Needed 100 times a year, this part stands in the side of a spray-washed drone and holds an arm that folds 93 degrees forward, level, with a rotor lifting 75 N at 403 mm beyond the joint. Taking the centre of the joint face as datum, the deck is 25.5 mm above and the bottom plate 65.5 mm below, each with four M3 screws 31 and 47 mm behind the face and 12 mm either side; the body's 1.8 mm skin begins 22 mm behind, with a window 35.6 mm wide that reaches from the deck to 25.8 mm below the datum. The arm has a 34 mm round face, a 12 mm thick lug, 14 mm over the flanges of its bushes, on an upright 5 mm pin with a 9 mm collar, 24 mm toward the nose, and an M4 swing bolt 21.7 mm toward the tail that draws with 1,200 N against a 1.5 mm hard plate with its rear face 7.5 mm behind the joint; leads in a 24.9 mm socket pass inward.

At the body's skin the rotor bends this part with 75 N x 0.425 m = 32 N m. Spread over the 91 mm between deck and bottom plate, that becomes a pair of forces of only 350 N, so I make the part as tall as the body.

It is milled from 6061 as a box open toward the inside, where the cutter enters and the leads come out. Walls are 2 mm. Top and bottom are 5 mm, which gives the M3 screws ten turns of thread.

A pad 35 mm wide and 2.2 mm thick fills the skin's window and brings the wall round the arm to 4.2 mm. The rest of the box stays behind the skin.

Outside it, the stub carries a fork with a 14.2 mm gap. Its slot is 6.3 mm deep, so the arm's rib stops against it at 93 degrees. The latch catch is 6 mm thick with a 2.1 mm radius at its root.

The part in CadQuery (millimetres):

```python
"""Right middle root."""

import math
import cadquery as cq

LEAD = 0.4  # chamfer at the mouth of a seat
PLATE = 1.5
BELLY_Z = 262
TOP_Z = 356
FLOOR_Z = BELLY_Z + PLATE
DECK_Z = TOP_Z - PLATE
ARM_Z, STUB, FOLD = 329, 22, 93
SLEEVE_D = 34
WIRE_BORE = 25
FORK_L = 22
BORE_LEAD = 1
HINGE_Y, KNUCKLE_R, LUG_Z, FORK_Z, FORK_PLAY, FORK_LEAD = -24, 6, 6, 13, 0.2, 0.8
PIN_D = 5
PIN_COLLAR = 9
BUSH_FLANGE = (11, 1)
BLEND = 4.2
FORK_GAP, KNUCKLE_IN = LUG_Z + BUSH_FLANGE[1], HINGE_Y + KNUCKLE_R - 0.5
PAD_Z = 7
DRAW_Y = 21.7
CATCH_X = -6
CATCH_Y = 24
CATCH_FLOOR = 15.6
CATCH_SLOT = 4.6
CATCH_ROOT = 2.1  # the catch carries the whole draw, so its root is round
POST_DEPTH, POST_WALL, POST_CAP, POST_PAD, POST_STEP = 30, 2, 5, 17.5, 2.2
POST_Y = (-20, 20)
POST_FOOT = [(x, y) for x in (-9, -25) for y in (-12, 12)]
POST_HEAD = POST_FOOT


def block(x, y, z):
    """A box from its limits along each axis."""
    return (
        cq.Workplane("XY")
        .box(x[1] - x[0], y[1] - y[0], z[1] - z[0], centered=False)
        .translate((x[0], y[0], z[0]))
    )


def lead_in(mouth, way, diameter, size=LEAD):
    """Cutter for the chamfer at the mouth of a bore that runs along way."""
    r = diameter / 2
    return cq.Workplane(obj=cq.Solid.makeCone(r + size, r - 0.2, size + 0.2, cq.Vector(*mouth), cq.Vector(*way)))


def barrel():
    """The section of the stub: a round with the hinge rib and the latch pad."""
    return (
        cq.Workplane("YZ")
        .circle(SLEEVE_D / 2)
        .extrude(-FORK_L)
        .union(block((-FORK_L, 0), (HINGE_Y - KNUCKLE_R, 0), (-FORK_Z, FORK_Z)))
        .union(block((-FORK_L, 0), (0, CATCH_Y), (-PAD_Z, PAD_Z)))
        .edges("|X")
        .filter(lambda e: abs(math.hypot(e.Center().y, e.Center().z) - SLEEVE_D / 2) < 0.01)
        .fillet(BLEND)
    )


def knuckle():
    """The half round that reaches past the parting face."""
    end_x = math.sqrt(KNUCKLE_R**2 - (KNUCKLE_IN - HINGE_Y) ** 2)
    return (
        cq.Workplane("XY", origin=(0, 0, -FORK_Z))
        .moveTo(0, HINGE_Y - KNUCKLE_R)
        .threePointArc((KNUCKLE_R, HINGE_Y), (end_x, KNUCKLE_IN))
        .lineTo(0, KNUCKLE_IN)
        .close()
        .extrude(2 * FORK_Z)
    )


def fold_stop():
    """Depth of the fork's slot: the sleeve's rib meets its edge when the arm is folded."""
    return KNUCKLE_R * math.tan(math.radians(FOLD / 2))


FORK_SLOT = (-FORK_GAP, FORK_GAP + FORK_PLAY)


def fork():
    """Stub, fork and latch catch."""
    low, high = FORK_SLOT
    slot = block((-fold_stop(), 30 - fold_stop()), (-35, -14), FORK_SLOT).edges("|X").fillet(3.1)
    slot_lead = (
        cq.Workplane("XZ", origin=(0, KNUCKLE_IN, 0))
        .polyline([
            (KNUCKLE_R - FORK_LEAD, low),
            (KNUCKLE_R, low - FORK_LEAD),
            (KNUCKLE_R, high + FORK_LEAD),
            (KNUCKLE_R - FORK_LEAD, high),
        ])
        .close()
        .extrude(12)
    )
    catch = (
        block((-FORK_L, CATCH_X), (CATCH_FLOOR, 30), (-12, 12))
        .edges("|Z and >X and <Y")
        .fillet(CATCH_ROOT)
    )
    slot_y = DRAW_Y - CATCH_SLOT / 2
    catch_slot = (
        cq.Workplane("YZ")
        .center((slot_y + 32) / 2, 0)
        .slot2D(32 - slot_y, CATCH_SLOT)
        .extrude(CATCH_X)
    )
    pin = cq.Workplane("XY", origin=(0, HINGE_Y, -FORK_Z)).circle(PIN_D / 2).extrude(2 * FORK_Z)
    collar = cq.Workplane("XY", origin=(0, HINGE_Y, 0)).circle(PIN_COLLAR / 2).extrude(FORK_Z)
    return (
        barrel()
        .union(knuckle())
        .cut(slot)
        .cut(slot_lead)
        .cut(catch)
        .cut(catch_slot)
        .cut(pin)
        .cut(collar)
        .cut(lead_in((0, HINGE_Y, FORK_Z), (0, 0, -1), PIN_COLLAR))
        .cut(lead_in((0, 0, 0), (-1, 0, 0), WIRE_BORE, BORE_LEAD))
    )


face, low, top = -STUB, FLOOR_Z - ARM_Z, DECK_Z - ARM_Z
y0, y1 = POST_Y
post_x = face - POST_STEP

pocket = (
    block(
        (post_x - POST_WALL - POST_DEPTH, post_x - POST_WALL),
        (y0 + POST_WALL, y1 - POST_WALL),
        (low + POST_CAP, top - POST_CAP),
    )
    .edges("|X")
    .fillet(4.2)
)
wire_bore = cq.Workplane("YZ").circle(WIRE_BORE / 2).extrude(face - 6)
head_holes = (
    cq.Workplane("XY", origin=(face, 0, top))
    .pushPoints(POST_HEAD)
    .circle(3 / 2)
    .extrude(-POST_CAP - 3)
)
foot_holes = (
    cq.Workplane("XY", origin=(face, 0, low))
    .pushPoints(POST_FOOT)
    .circle(3 / 2)
    .extrude(POST_CAP + 3)
)

result = (
    fork()
    .union(block((post_x, face), (-POST_PAD, POST_PAD), (-top, top)))
    .union(block((face - POST_DEPTH, post_x), POST_Y, (low, top)))
    .cut(pocket)
    .cut(wire_bore)
    .cut(head_holes)
    .cut(foot_holes)
)
```
